Each driven wheel of a 10 t rail cart turns on its own short axle between two bearings. Distances run from the wheel's middle; "in" is toward the cart's centre.

- Wheel: 104 wide, bore 85 H7, pressed on from outside; key 22 x 14 x 90.
- Outer side: a loose spacer from 52 to 80, then a 22215 bearing (75 x 130 x 31), which locates the axle.
- Inner side: a seal for a 90 mm shaft, from 66 to 78, then a second 22215 from 81.5.
- Each bearing is held by an M75 x 2 lock nut with a tab washer.
- Further in: a seal for a 65 mm shaft, from 140 to 150, then a coupling hub, bore 55, 70 long, shrunk on and ending at 258; key 16 x 10 x 56.
- Load: 41 kN on the wheel, turning, and up to 1,633 N m.
- 120 a year.

The wheel goes on from outside, so the largest diameter is a 100 mm collar at its inner face, and everything steps down from there. Outward, the lock nut clamps bearing, spacer and wheel against that collar. Inward come the 90 mm seal land, whose end is the bearing's shoulder, then 75, 65 and 55 mm.

The wheel bends its seat with about 2.0 kN m. Less the keyway, the 85 mm section has a modulus of 53,600 mm3, so the stress is 37 MPa, reversed at each turn. The torque makes 53 MPa in the keyed 55 mm end. 42CrMo4 leaves room for the notches of keyways and press fits.

It is turned from bar, 387 mm long. Keyways and the washers' slots are milled, and the seats are ground: s6 for the wheel, m6 for the bearings, u6 for the coupling. Undercuts 0.4 mm deep let the grinding wheel run out at the shoulders of these seats. The 90 and 65 mm seal lands are plunge-ground too, to Ra 0.2 to 0.8, as the spiral left by turning can carry grease past a lip. The coupling's seat is drawn at 55.10 mm, as u6 runs from 55.087 to 55.106 mm; the wheel seat's allowance of 0.08 mm would leave it 0.007 mm short.

The part in OpenSCAD (millimetres):

```openscad
// Drive axle.

$fn = 96;

GAUGE = 1435;
SIDE_PLAY = 11;
WHEEL_W = 104;
FLANGE_W = 24;
TRACK = (GAUGE - SIDE_PLAY) / 2 - FLANGE_W + WHEEL_W / 2;
SEAT_D = 85;
SEAT_PRESS = 0.08;  // H7/s6
COLLAR_D = 100;
COLLAR_W = 8;
LAND_D = 90;
JOURNAL_D = 75;
JOURNAL_PRESS = 0.02;  // m6 for a 22215 bearing
BEARING_W = 31;
BEARING_AT = 80;
FLOAT = 1.5;
TAB_SLOT_W = 9;
TAB_SLOT_H = 4;
JOURNAL_L = BEARING_W + 1;  // the tab washer rides on its end
RELIEF_W = 4;
RELIEF_D = 72;
THREAD_L = 13;
UNDERCUT_W = 2.5;
UNDERCUT = 0.4;
LEAD_IN = 1;
STUB_D = 65;
SHAFT_D = 55;
SHAFT_PRESS = 0.1;  // H7/u6, the coupling hub is shrunk on
HUB_L = 70;
WHEEL_KEY = [22, 14, 90, 9];
SHAFT_KEY = [16, 10, 56, 6];
COUPLING_YS = [225, 480];
COUPLING_GAP = 2;
STUB_END = TRACK - COUPLING_YS[1] - COUPLING_GAP;

// Half of a round piece's section, from [diameter, z] points.
module section(points) {
    polygon([for (p = points) [p[0] / 2, p[1]]]);
}

// A round-ended slot along Z, cut outwards along X from its floor.
module slot(centres, width, floor_x, height, z) {
    translate([floor_x, 0, z])
        rotate([90, 0, 90])
            linear_extrude(height)
                hull()
                    for (way = [-1, 1])
                        translate([0, way * centres / 2])
                            circle(d = width);
}

// A keyway along Z, from its floor.
module key_seat(shaft, key, z) {
    slot(key[2] - key[0], key[0], shaft / 2 - key[3], key[1], z);
}

// [diameter, distance] from a shoulder over a bearing's seat and its lock nut's thread.
function journal(shoulder, bearing) =
    let (
        d = JOURNAL_D + JOURNAL_PRESS,
        relief = bearing + JOURNAL_L,
        end = relief + RELIEF_W + THREAD_L
    )
    [
        [d - 2 * UNDERCUT, shoulder],
        [d - 2 * UNDERCUT, shoulder + UNDERCUT_W],
        [d, shoulder + UNDERCUT_W],
        [d, relief],
        [RELIEF_D, relief],
        [RELIEF_D, relief + RELIEF_W],
        [JOURNAL_D, relief + RELIEF_W],
        [JOURNAL_D, end - 1.5],
        [JOURNAL_D - 3, end]
    ];

SEAT_END = WHEEL_W / 2 - 1;
INNER_AT = BEARING_AT + FLOAT;
STUB_KEY_AT = HUB_L / 2 - STUB_END;
TAB_SLOT_L = RELIEF_W + THREAD_L + TAB_SLOT_W;
// from each bearing's face out through the thread
TAB_SLOTS = [for (p = [[1, BEARING_AT], [-1, INNER_AT]])
    p[0] * (p[1] + BEARING_W + TAB_SLOT_L / 2)];
driven = true;

seat = SEAT_D + SEAT_PRESS;
collar = WHEEL_W / 2 + COLLAR_W;
outer = concat(
    [
        [COLLAR_D, -WHEEL_W / 2],
        [seat - 2 * UNDERCUT, -WHEEL_W / 2],
        [seat - 2 * UNDERCUT, UNDERCUT_W - WHEEL_W / 2],
        [seat, UNDERCUT_W - WHEEL_W / 2],
        [seat, SEAT_END - 3 * LEAD_IN],
        [seat - 2 * LEAD_IN, SEAT_END]
    ],
    journal(SEAT_END, BEARING_AT)
);

inner_journal = journal(INNER_AT, INNER_AT);
hub = STUB_END - HUB_L;
d = SHAFT_D + SHAFT_PRESS;
stub = [
    [STUB_D, inner_journal[len(inner_journal) - 1][1]],
    [STUB_D, hub - 2 * LEAD_IN],
    [STUB_D - 2 * LEAD_IN, hub],
    [d - 2 * UNDERCUT, hub],
    [d - 2 * UNDERCUT, hub + UNDERCUT_W],
    [d, hub + UNDERCUT_W],
    [d, STUB_END - LEAD_IN],
    [d - 2 * LEAD_IN, STUB_END]
];
inner = concat(
    [
        [COLLAR_D, collar],
        [LAND_D, collar],
        [LAND_D, INNER_AT - 2 * LEAD_IN],
        [LAND_D - 2 * LEAD_IN, INNER_AT]
    ],
    inner_journal,
    driven ? stub : []
);

difference() {
    rotate_extrude()
        section(concat(
            [[0, -inner[len(inner) - 1][1]]],
            [for (i = [len(inner) - 1 : -1 : 0]) [inner[i][0], -inner[i][1]]],
            outer,
            [[0, outer[len(outer) - 1][1]]]
        ));

    key_seat(SEAT_D, WHEEL_KEY, 0);

    for (z = TAB_SLOTS)
        slot(TAB_SLOT_L, TAB_SLOT_W, JOURNAL_D / 2 - TAB_SLOT_H, 2 * TAB_SLOT_H, z);

    if (driven)
        key_seat(SHAFT_D, SHAFT_KEY, STUB_KEY_AT);
}
```
